One load cell weighs packs while they cross a checkweigher's belt. 300 are needed a year. In mm from the cell's middle, x across and y toward the live end:

- Plinth below the fixed end: M6 screws from above at x ±29, y −42 and −62; 5 mm dowels at (±29, −52).
- Load bridge on the live end, 51 above the plinth: the same pattern at positive y.
- Room between other parts: x ±48, y ±78.
- Load: 132 N, of which 30 N is the pack. Its centre may lie 80 aside or 150 along, and the reading must not change.
- The moving mass is 13.4 kg. Rollers turn at 19 Hz and the motor at 25 Hz; neither may excite it.
- Carries four foil gauges, 8 × 12, and a solder terminal with resistors, 30 × 20 together. A 4.5 mm lead leaves at the fixed end.
- Closed housing, 5 to 35 °C.

To read alike wherever the pack lies, the live end must move straight down without tilting. Four thin webs at the corners of a window do that, as a parallelogram.

Each web is 1.7 mm thick, left outside a 14 mm bore, and the bores are 34 mm apart. It sees 132 × 34/4 = 1120 N·mm. Over 76 mm of width that is 1120/(76 × 1.7²/6) = 31 MPa, which 7075-T6 bears easily. The width resists twisting by packs that run to one side. I estimate 1200 N/mm for the scale up to its cross bars, or √(1.2×10⁶/13.4)/2π = 48 Hz, well above the motor; this is still to be tested.

Pads stand 3 mm proud, below at the fixed end and above at the live end, so the webs touch neither plinth nor bridge. A well of 34 × 34 mm, 9 mm deep, holds terminal and resistors between the fixed screws.

Bores and outline are milled in one clamping, so that the webs come out nearly alike. That alone is not enough. The upper and lower webs lie 45 − 1.7 = 43.3 mm apart, so a pack 150 along pulls one pair and pushes the other with 30 × 150/43.3 = 104 N. If the pairs are 0.01 mm out of parallel over their 34 mm, the reading shifts by 104 × 0.01/34 = 0.03 N, or 3 g. So once the gauges are wired, the webs are dressed by hand, inside the bores, until a weight reads alike at all four corners of the belt.

The model, in OpenSCAD:

```openscad
// Load cell. Single-point cell for 30 kg and 1.4 mV/V; four wide webs guide the live end, at +y, straight down.
// The scale has 1200 N/mm up to its cross bars, and the bed 5400 or more under a pack.
// Their lowest mode is 53 Hz empty and 46 with 3 kg, and the motor turns at 25 at most

$fn = 96;
eps = 0.01;

SIDES = [1, -1];
PITCH = 1;  // M6
CLEAR = 6.6;
DRILL_POINT = 0.3;  // a drill's cone in diameters
TAP_RUN = 3;  // the hole beyond a thread in pitches
SENSOR_LEAD_D = 4.5;
DOWEL_D = 5;
DOWEL_DEEP = 12;
DOWEL_PILOT = [4.8, DOWEL_DEEP + 1];
CELL_L = 140;
CELL_W = 76;
CELL_H = 45;
CELL_PAD = 3;
CELL_PAD_Y = 34;
CELL_THREAD = 16;
CELL_TOP = CELL_H + 2 * CELL_PAD;
CELL_EYE_D = 14;
CELL_EYE_Y = 17;
CELL_WEB = 1.7;
CELL_EYE_Z = (CELL_H - CELL_EYE_D) / 2 - CELL_WEB;
CELL_EYES = [for (u = SIDES, v = SIDES) [u * CELL_EYE_Y, CELL_TOP / 2 + v * CELL_EYE_Z]];
CELL_SCREWS = [for (side = SIDES, y = [42, 62]) [side * 29, y]];
CELL_DOWELS = [for (side = SIDES) [side * 29, 52]];
CELL_COUNTERBORE = [11, 8];
CELL_DOWEL_D = DOWEL_D + 0.03;
WELL = 34;
WELL_R = 6;
WELL_Y = -47;
WELL_DEEP = 9;
CELL_LEAD_AT = [0, -CELL_L / 2, CELL_PAD + CELL_H - WELL_DEEP / 2];

back = CELL_PAD + CELL_H;

// A rectangle with round corners.
module panel(width, height, radius) {
    offset(r = radius)
        square([width - 2 * radius, height - 2 * radius], center = true);
}

// A hole down from the origin.
module drill(diameter, depth) {
    translate([0, 0, -depth])
        cylinder(d = diameter, h = depth + eps);
}

// A hole that ends in the drill's point.
module blind(diameter, depth) {
    rotate_extrude()
        polygon([
            [0, -depth - DRILL_POINT * diameter],
            [diameter / 2, -depth],
            [diameter / 2, eps],
            [0, eps]
        ]);
}

// Blind tapped hole, drilled deeper than the thread.
module tap(size, depth) {
    drill(size, depth);
    blind(size - PITCH, depth + TAP_RUN * PITCH);
}

// Drilled and reamed.
module dowel_seat(diameter) {
    blind(DOWEL_PILOT[0], DOWEL_PILOT[1]);
    drill(diameter, DOWEL_DEEP);
}

module side_view() {
    end = CELL_L / 2;
    slant = 4;
    root = CELL_PAD_Y - slant;

    // round the inner corners at the roots of the pads
    offset(r = -10) offset(delta = 10)
        polygon([
            [-end, 0], [-CELL_PAD_Y, 0], [-root, CELL_PAD], [end, CELL_PAD],
            [end, CELL_TOP], [CELL_PAD_Y, CELL_TOP], [root, back], [-end, back]
        ]);
}

// Outline, window and eyes.
module cell_blank() {
    rotate([90, 0, 90])
        linear_extrude(CELL_W, center = true)
            difference() {
                side_view();
                translate([0, CELL_TOP / 2])
                    panel(2 * CELL_EYE_Y, 2 * CELL_EYE_Z, 10);
                for (p = CELL_EYES)
                    translate(p) circle(d = CELL_EYE_D);
            }
}

difference() {
    cell_blank();

    for (p = CELL_SCREWS) {
        translate([p[0], -p[1], back]) {
            drill(CLEAR, back + eps);
            drill(CELL_COUNTERBORE[0], CELL_COUNTERBORE[1]);
        }
        translate([p[0], p[1], CELL_TOP])
            tap(6, CELL_THREAD);
    }

    for (p = CELL_DOWELS) {
        translate([p[0], -p[1], 0])
            rotate([180, 0, 0]) dowel_seat(CELL_DOWEL_D);
        translate([p[0], p[1], CELL_TOP])
            dowel_seat(CELL_DOWEL_D);
    }

    // the well for terminal and resistors
    translate([0, WELL_Y, back - WELL_DEEP])
        linear_extrude(WELL_DEEP + eps)
            panel(WELL, WELL, WELL_R);

    translate(CELL_LEAD_AT)
        rotate([90, 0, 0]) drill(SENSOR_LEAD_D, CELL_L / 2 + WELL_Y);
}
```
